- Holds one end of a webbing strap to a frame tube. The straps carry a patient's leg.
- Tube: 19.05 mm, its axis is the datum. An M3 stud stands 4 mm out of its top. The tube's inside must stay free.
- Strap: 32 mm wide, 1.5 mm thick, crossing over the tube. It must not rub on the stud's nut.
- Cam lever: 36 mm wide, on a 3 mm pin 45 mm long, parallel to the tube, 20.1 mm above its axis and 9.5 mm toward the leg. Shut, its teeth reach 6.7 mm below the pin and should squeeze the strap to 0.8 mm.
- Loads: 100 N of strap pull; about 300 N upward on the pin.
- Skin and disinfectant touch it.
- 1,800 a year.

At 1,800 a year, a saddle with two ears and a curved seat pays for a small mould. Glass-filled nylon has the stiffness for thin ears.

The deck's height follows from the lever: 20.1 - 6.7 - 0.8 = 12.6 mm above the tube's axis. The ears stand 36.6 mm apart at the deck, just wider than the lever, and are about 4 mm thick. Above the pin 2.9 mm of ear is left. Each takes 150 N, which shears 2 × 2.9 × 3.9 mm² at about 7 N/mm².

The body is hollow underneath, with walls and roof of about 3 mm, so it cools evenly. Its end walls are cut to 19.15 mm and straddle the tube, which stops it from turning on its single stud.

The nut sinks 1.6 mm into the deck and still stands 0.8 mm proud. Two ridges, 1.7 mm high, lift the strap over it. The lever's overtravel ends at the deck's outer edge, where its tongue meets the strap about 11 degrees past shut.

The faces have 1 degree of draft. The pin's holes are drilled afterwards, in line.

The model, in build123d:

```python
"""Strap clamp. A skirted saddle for a tube along x, with an ear at each end; the strap hides its nut."""

from math import cos, radians, sin, tan
from build123d import *

TUBE_D = 19.05
WEB = 1.5  # webbing
CLAMP_HALF, CLAMP_W, CLAMP_DECK, CLAMP_TOP, CLAMP_GAP = 22.5, 28, 12.6, 24.5, 36.6
CAM_DROP = 6.7
CAM_BITE = 0.7
CLAMP_PIN = (9.5, CLAMP_DECK + WEB - CAM_BITE + CAM_DROP)
CLAMP_SEAT = 11
SKIRT_Z, SKIRT_LEAN = 4, 5
RIDGE_ANGLE, RIDGE_FLANK = 35, 1.6  # a ridge lifts the strap over the nut
RIDGE_H = 3 * WEB * (1 - cos(radians(RIDGE_ANGLE))) + RIDGE_FLANK * sin(radians(RIDGE_ANGLE))
SIDES = (-1, 1)
CUT, KEEP = Mode.SUBTRACT, Mode.INTERSECT


def rod(d, start, end, at=((0, 0),), plane=Plane.XY, mode=Mode.ADD):
    """Cylinders square to a plane, from start to end."""
    with Locations(*[plane.location * Pos(*p, (start + end) / 2) for p in at]):
        Cylinder(d / 2, abs(end - start), mode=mode)


def bore(d, start, end, at=((0, 0),), plane=Plane.XY):
    rod(d, start, end, at, plane, CUT)


def outline(corners, plane=Plane.XY):
    """A polygon; a corner with a third number is rounded to that radius."""
    clockwise = sum(a[0] * b[1] - a[1] * b[0] for a, b in zip(corners, [*corners[1:], corners[0]])) < 0
    face = Face(Wire.make_polygon([c[:2] for c in (corners[::-1] if clockwise else corners)]))
    for x, y, r in (c for c in corners if len(c) == 3):
        face = face.fillet_2d(r, [face.vertices().sort_by_distance((x, y, 0))[0]])
    return plane * face


def both_sides(half):
    return [*half, *[(-c[0], *c[1:]) for c in half[::-1] if c[0]]]


def pillar(d, root, tip, at=((0, 0),), draft=1, plane=Plane.XY, mode=Mode.ADD):
    """Drafted round bosses or cores, d across at the root."""
    small = d - 2 * abs(tip - root) * tan(radians(draft))
    with Locations(*[plane.location * Pos(*p, (root + tip) / 2) for p in at]):
        Cone(*((d / 2, small / 2) if tip > root else (small / 2, d / 2)), abs(tip - root), mode=mode)


drilled = True

a, w, gap = CLAMP_HALF, CLAMP_W / 2, CLAMP_GAP / 2
plan = lambda x, y, z: outline(both_sides([(x, -y), (x, y)]), Plane.XY.offset(z))
foot = 1.4 + RIDGE_H / tan(radians(RIDGE_ANGLE))
with BuildPart() as part:
    extrude(outline(both_sides([(w + 0.4, 0), (w, CLAMP_TOP, 4)]), Plane.YZ), a + 1, both=True)
    extrude(plan(a + 0.3, w + 2, 0), CLAMP_TOP, taper=1, mode=KEEP)
    extrude(plan(gap + 0.2, w + 2, CLAMP_TOP), CLAMP_DECK - CLAMP_TOP, taper=1, mode=CUT)
    extrude(plan(a - 2.8, w - 2.4, 0), TUBE_D / 2, taper=1, mode=CUT)
    extrude(plan(a - 2.8, w + 2, 0), SKIRT_Z, taper=SKIRT_LEAN, mode=CUT)
    for s in SIDES:
        bore(TUBE_D + 0.1, s * (a - 4), s * (a + 1), plane=Plane.YZ)
        extrude(outline(both_sides([(foot, CLAMP_DECK), (1.4, CLAMP_DECK + RIDGE_H)]), Plane.YZ.offset(5 * s)), s * (gap - 8))
    bore(3.6, 0, CLAMP_DECK)
    pillar(9, CLAMP_DECK, CLAMP_SEAT, mode=CUT)
    if drilled:
        bore(3, -a - 1, a + 1, [CLAMP_PIN], Plane.YZ)

result = part.part
```
